A serving robot can be charged by hand through an opening low in its front shell. For the rest of the time this part closes the opening against splashes and dirt.
- Datum: the centre of the opening, on the shell's outer face.
- Opening: 46 x 16 mm with fully round ends, through a 3 mm wall.
- The wall leans by about 1 degree and bows across at a radius of about 1.5 m.
- The charging socket's face lies 13 mm behind the wall's inner face.
- Staff pull the part off and push it back daily, without tools.
- It should stand out no more than 3 mm, so that chairs and feet do not catch it.
- Quantity: 1,500 a year.

Something pushed in and pulled out daily through a plain hole has to give, so I mould it in TPE, a soft elastomer that needs no separate seal.

The face is an oval of 52 x 22 mm. It laps the shell by 3 mm all round, is 1.5 mm thick and follows the wall's lean and bow, so it lies close. Behind it a hollow lip, 1.5 mm thick, fills the opening. A bead on the lip stands out 0.5 mm a side just behind the wall; the hollow lets it fold inward on the way through. The lip ends 2 mm behind the wall, 11 mm short of the socket.

The mould needs a stripper plate round the lip. The lip's outside and its hollow are shaped from the same side, so the core keeps the lip from folding inward and traps the bead. The plate first lifts the part 6 mm, clear of the 5 mm deep hollow's core; the bead is then low enough for the soft part to spring out. The gate is on the upper edge. The cap has no tether, so it can be mislaid. The face lies against the wall, and its 1.5 mm edge alone would give fingers nothing to pull. So it has a tab at one end, 12 mm wide and 1.5 mm thick, that is rooted on the face's outside and runs 8 mm past its edge, 1.3 mm clear of the wall, which lets a fingernail in behind it. The tab stands out 2.8 mm, 0.2 mm less than the most allowed. Its underside is open toward the wall, so the stripper plate shapes that too.

CAD program (build123d, mm):

```python
"""Port cap, drawn in its place on the robot: z = 0 is the floor, x = 0 the middle plane, and -y points out of the wall.
The centre of the opening, on the shell's outer face, lies at (0, -268, 98)."""

import math
from build123d import *

BASE = (245, 2000, (272, 102), (272, 108), 1500)
FLANK_ROWS = ((76, 3.6), (112, 4.3), (195, 10))
CAP_Z, CAP_W, CAP_H = 98, 52, 22


def outline(plan, inset=0, z=0):
    """A plan of bowed sides and round corners, moved in by inset."""
    half, side_r, front, rear, end_r = plan
    ends = []
    for way, (reach, r) in ((-1, front), (1, rear)):
        cy = reach - r
        for _ in range(12):
            cx = half - side_r + math.sqrt((side_r - r) ** 2 - cy**2)
            cy = reach - end_r + math.sqrt((end_r - r) ** 2 - cx**2) if end_r else cy
        first, last = math.asin(cy / (side_r - r)), math.acos(cx / (end_r - r) if end_r else 0)
        ends.append([(cx + (r - inset) * math.cos(a), way * (cy + (r - inset) * math.sin(a)), z) for a in (first, (first + last) / 2, last)])
    right = [*ends[0][::-1], (half - inset, 0, z), *ends[1]]
    ring = [*right, (0, rear[0] - inset, z), *((-x, y, z) for x, y, _ in right[::-1]), (0, inset - front[0], z), right[0]]
    spans = [ring[k:k + 3] for k in range(0, 16, 2)]
    return Wire([Edge.make_line(a, c) if b[0] == 0 and not end_r else Edge.make_three_point_arc(a, b, c) for a, b, c in spans])


def stack(plan, rows, more=0):
    """The body through a plan at rows of (height, inset)."""
    return Solid.make_loft([outline(plan, inset + more, z) for z, inset in rows], ruled=True)


def contour(corners, inset=0):
    """A closed wire through anticlockwise corners (u, v) or (u, v, radius), moved in by inset."""
    points, edges, arcs = [Vector(c[0], c[1]) for c in corners], [], []
    for k, p in enumerate(points):
        a, b = (p - points[k - 1]).normalized(), (points[(k + 1) % len(points)] - p).normalized()
        turn = math.atan2(a.cross(b).Z, a.dot(b))
        inward = Vector(-a.Y - b.Y, a.X + b.X).normalized()
        p += inward * (inset / math.cos(turn / 2))
        r = corners[k][2] - inset * math.copysign(1, turn) if corners[k][2:] and corners[k][2] else 0
        back = r * abs(math.tan(turn / 2))
        arcs.append((p - a * back, p + inward * math.copysign(r / math.cos(turn / 2) - r, turn), p + b * back, r))
    for k, (start, middle, end, r) in enumerate(arcs):
        edges.append(Edge.make_line(arcs[k - 1][2], start))
        if r:
            edges.append(Edge.make_three_point_arc(start, middle, end))
    return Wire(edges)


def along_y(corners, y0, y1, in0=0, in1=None):
    """An (x, z) contour drawn from y0 to y1, moved in by in0 and in1 there."""
    return Solid.make_loft([Plane.XZ.offset(-y) * contour(corners, i) for y, i in ((y0, in0), (y1, in0 if in1 is None else in1))], ruled=True)


def oblong(u, v, w, h, r=0):
    return [(u + a * w / 2, v + b * h / 2, r) for a, b in ((1, -1), (1, 1), (-1, 1), (-1, -1))]


CUT, KEEP = Mode.SUBTRACT, Mode.INTERSECT


def flank(inset=0):
    """The body of the base, run on past both ends of its shells."""
    (z0, d0), (z1, d1), (z2, d2) = FLANK_ROWS
    return stack(BASE, ((2 * z0 - z1, 2 * d0 - d1), (z1, d1), (2 * z2 - z1, 2 * d2 - d1)), inset)


with BuildPart() as cap:
    with BuildSketch(Plane.XZ.offset(262)):
        with Locations((0, CAP_Z)):
            SlotOverall(CAP_W, CAP_H)
    extrude(amount=12)
    add(flank(), mode=CUT)
    with BuildSketch(Plane.XZ.offset(263)):  # the lip, whose bead catches behind the shell
        with Locations((0, CAP_Z)):
            SlotOverall(CAP_W - 6, CAP_H - 6)
            SlotOverall(CAP_W - 9, CAP_H - 9, mode=CUT)
    extrude(amount=10)
    bead = oblong(0, CAP_Z, CAP_W - 5, CAP_H - 5, CAP_H / 2 - 2.7)
    add(along_y(bead, -264.6, -263, 0, 0.4) - along_y(bead, -266, -262, 1.2))
    add(flank(-1.5), mode=KEEP)
    add(along_y(oblong(CAP_W / 2, CAP_Z, 16, 12, 3), -274, -262) - flank(-1.3) & flank(-2.8))  # the pull tab, sunk 0.2 into the face; half its length runs past the end

result = cap.part
```
